This part ties an open toothed belt to a moving plate; two per machine, 600 a year. Take the plate's underside as datum, and the line through its two M3 screws, 10 mm apart along the belt. Both ends of the belt arrive in one strand, 5.1 mm inboard of that line, with the belt's middle 12 mm below the plate. The belt is 6 mm wide with a 2 mm pitch and 0.7 mm teeth facing the line. Between the teeth it is 0.63 mm thick.

The return strand runs 5.1 mm outboard at the same height, its teeth reaching in to 4.1 mm. At one end of travel a pulley flange comes within 12.7 mm of the screws' midpoint. Inboard there is 13 mm free. The pull is 27 N at most. The fitter must be able to release and re-cut the belt.

Two belt ends must be gripped in a space 25 mm long, and released again. A toothed slit does that without hardware on the belt, and powder-printed PA12 gives the tooth form with no tool.

The block is 20 mm long, so each end gets 10 mm, or about five teeth at some 5 N each. It clears the flange by 2.7 mm. It stops 3.4 mm outboard, 0.7 mm short of the return strand's teeth.

The slit is 0.83 mm wide between the teeth, 0.2 mm more than the belt, so the ends slide in from below. It continues up to 2 mm under the plate, which leaves a 2.4 mm thick jaw that can bend. An M2 cross screw, 6 mm down and above the belt, draws the jaw onto the belt's back; its nut sits in a hexagonal pocket. Two holes take brass M3 inserts.

CAD program (CadQuery, mm):

```python
"""Belt clamp."""

import math
import cadquery as cq

M2_CLEAR = 2.4
M2_NUT = (4, 1.6)
INSERT_D = 4
INSERT_HOLE = 6
PRINT_PLAY = 0.3
PROFILE = 20
GUIDE_H = 10
BELT_PITCH, BELT_W, BELT_BACK, BELT_LAND, TEETH = 2, 6, 0.38, 0.25, 16
BELT_TOOTH = (0.55, 1.2, 0.7)  # width at its tip and root; height
FEED = TEETH * BELT_PITCH
PITCH_R = FEED / (2 * math.pi)
Y_BELT_OUT = 17
FOOT_HOLE = 9  # from the motor's face to the middle of the profile that carries the guide
CLAMP_SEAT = FOOT_HOLE + PROFILE / 2 + GUIDE_H  # from the motor's face to the plate that carries the clamp
CLAMP_L, CLAMP_IN, CLAMP_OUT, CLAMP_H, CLAMP_HOLES, CLAMP_PLAY = 20, 8, 3.4, 16, 10, 0.1
JAW_ROOT, JAW_SCREW, JAW_NUT = 2, 6, 1.2  # depths of the jaw's root, its screw and its nut's pocket


def belt_slit(length):
    """The belt's section along its inboard strand, at -y, with play: the teeth lock into the slit's wall."""
    tip, root, high = BELT_TOOTH
    land, back = BELT_LAND + CLAMP_PLAY - PITCH_R, -PITCH_R - BELT_BACK - CLAMP_PLAY
    reach = BELT_PITCH * math.ceil(length / 2 / BELT_PITCH)
    teeth = [(x + u, y) for x in range(reach, -reach - 1, -BELT_PITCH)
             for u, y in ((root / 2 + CLAMP_PLAY / 2, land), (tip / 2 + CLAMP_PLAY, land + high), (-tip / 2 - CLAMP_PLAY, land + high), (-root / 2 - CLAMP_PLAY / 2, land))]
    return [(teeth[-1][0], back), (teeth[0][0], back), *teeth]


belt_out = Y_BELT_OUT
high = CLAMP_H
jaw_root = JAW_ROOT
jaw_screw = JAW_SCREW

slit = (
    cq.Workplane("XY", origin=(0, 0, -high))
    .polyline(belt_slit(CLAMP_L))
    .close()
    .extrude(high - (CLAMP_SEAT - belt_out) + BELT_W / 2 + CLAMP_PLAY)
)
root = cq.Workplane("XY", origin=(0, -PITCH_R - BELT_BACK - CLAMP_PLAY, -high)).box(
    CLAMP_L, BELT_BACK + BELT_LAND + 2 * CLAMP_PLAY, high - jaw_root, centered=(True, False, False)
)

jaw_face = cq.Workplane("XZ", origin=(0, -CLAMP_IN, -jaw_screw))
screw = jaw_face.circle(M2_CLEAR / 2).extrude(-(CLAMP_IN + CLAMP_OUT))
nut = jaw_face.polygon(6, (M2_NUT[0] + PRINT_PLAY) / math.cos(math.pi / 6)).extrude(-JAW_NUT)

clamp = (
    cq.Workplane("XY", origin=(0, -CLAMP_IN, -high))
    .box(CLAMP_L, CLAMP_IN + CLAMP_OUT, high, centered=(True, False, False))
    .cut(slit)
    .cut(root)
    .faces(">Z")
    .workplane(origin=(0, 0, 0))
    .rarray(CLAMP_HOLES, 1, 2, 1)
    .hole(INSERT_D, INSERT_HOLE)
    .cut(screw)
    .cut(nut)
)

result = clamp
```
